- The bar above a fold-down door. The door shuts against it, and a gloved finger must get behind the door's top edge here, with no handle standing out.
- Datum: middle of the door's top edge on the front face; heights run up the face, depths inward.
- Door: 364 wide, 7 thick, flush with the face. It has steel targets 5 below its top edge at x = ±125 for holding it shut, and one at x = -176 for a 5 mm threaded sensor.
- Housing: a cast opening 366 wide that varies by 0.3%, with a back wall at depth 26. M3 screws come through that wall at x = ±150, height 14, and a 6.5 hole in it at x = -176, height -5 lets the sensor through. Trim begins at height 27.
- The chamber behind is lit by UV, and none may leak past.
- Ethanol wipes. 300 a year.

One bar has to stop the door, hold it, sense it and make room for a finger. I mill it from 6061-T6 and anodise it. It is 364.4 long, which leaves 0.8 at each end for the casting's variation.

A ledge 7 deep lets the door close flush. The scoop in the middle is 206 wide at the face and 24 deep, so a finger has 17 behind the door. Its corners have a 16 radius. Two millimetres of metal remain behind and below it, and that floor closes the scoop against UV. Left open, the 0.8 gap at each end would leak UV from the chamber to the face. So once the bar is screwed home, and before the door is hung, a bead of black neutral-cure silicone is pressed up into each gap from below, all the way from the ledge to the back wall, and wiped flush with the ledge. Laid on beforehand, it would be scraped off as the bar slides in.

Pockets 8.1 across, milled flat-bottomed from the back at x = ±125, take 8 mm magnets; a drill's point would break through. They stop 1 short of the ledge, so the magnets pull through a skin and stay out of the wiped area. A 5 mm threaded hole carries the sensor. Two blind M3 holes at the back leave the face free of screws.

The part in FreeCAD (millimetres):

```python
"""Silver strip. The door's top edge is at y = 242; y runs up the face and z out of it, so depths are negative."""

import FreeCAD as App
import Part
from FreeCAD import Vector

SIDES = (-1, 1)
CAST_GAP = 0.8  # at each end; filled from below with black silicone against UV
OPENING_W = 366
LEDGE_LOW, STRIP_LOW, STRIP_TOP, STRIP_T = 231, 243, 269, 26
SCOOP_W, SCOOP_FLAT, SCOOP_DEPTH, SCOOP_LOW = 192, 146, 24, LEDGE_LOW + 2
STRIP_SCREWS = [(s * 150, 256) for s in SIDES]
CATCHES = [(s * 125, 237) for s in SIDES]
CATCH_D = 8
CATCH_SKIN = 1
DOOR_SENSOR = (-176, 237)
PANE_T = 2
DOOR_FRAME_T = 5
DOOR_T = PANE_T + DOOR_FRAME_T

UP = Vector(0, 0, 1)
DOWN = Vector(0, 0, -1)


def block(x, y, z):
    """A box; each size is a pair of limits, or a width about the middle."""
    spans = [s if isinstance(s, tuple) else (-s / 2, s / 2) for s in (x, y, z)]
    return Part.makeBox(*(abs(b - a) for a, b in spans), Vector(*(min(s) for s in spans)))


def bore(points, z, d, depth, direction):
    return [Part.makeCylinder(d / 2, depth, Vector(x, y, z), direction) for x, y in points]


half = OPENING_W / 2 - CAST_GAP
right = [(half, -STRIP_T), (half, 0), (SCOOP_W / 2, 0), (SCOOP_FLAT / 2, -SCOOP_DEPTH)]
outline = right + [(-u, w) for u, w in right[::-1]]
plan = Part.makePolygon([Vector(u, LEDGE_LOW, w) for u, w in outline + outline[:1]])
strip = Part.Face(plan).extrude(Vector(0, STRIP_TOP - 0.4 - LEDGE_LOW, 0))
scoop_edges = [e for e in strip.Edges if e.BoundBox.YLength > 1 and abs(e.CenterOfMass.x) < half - 1]
strip = strip.makeFillet(16, scoop_edges)  # finger scoop

floor = block(2 * half, (LEDGE_LOW, SCOOP_LOW), (0, -STRIP_T))  # its floor closes the chamber behind the door
strip = strip.fuse(floor).removeSplitter()

cuts = [block(OPENING_W, (LEDGE_LOW, STRIP_LOW), (0, -DOOR_T))]  # ledge that the door shuts on
cuts += bore(STRIP_SCREWS, -STRIP_T, 3, 10, UP)
cuts += bore(CATCHES, -STRIP_T, CATCH_D + 0.1, STRIP_T - DOOR_T - CATCH_SKIN, UP)
cuts += bore([DOOR_SENSOR], 0, 5, STRIP_T, DOWN)
for tool in cuts:
    strip = strip.cut(tool)

result = strip.removeSplitter()
Part.show(result)
```
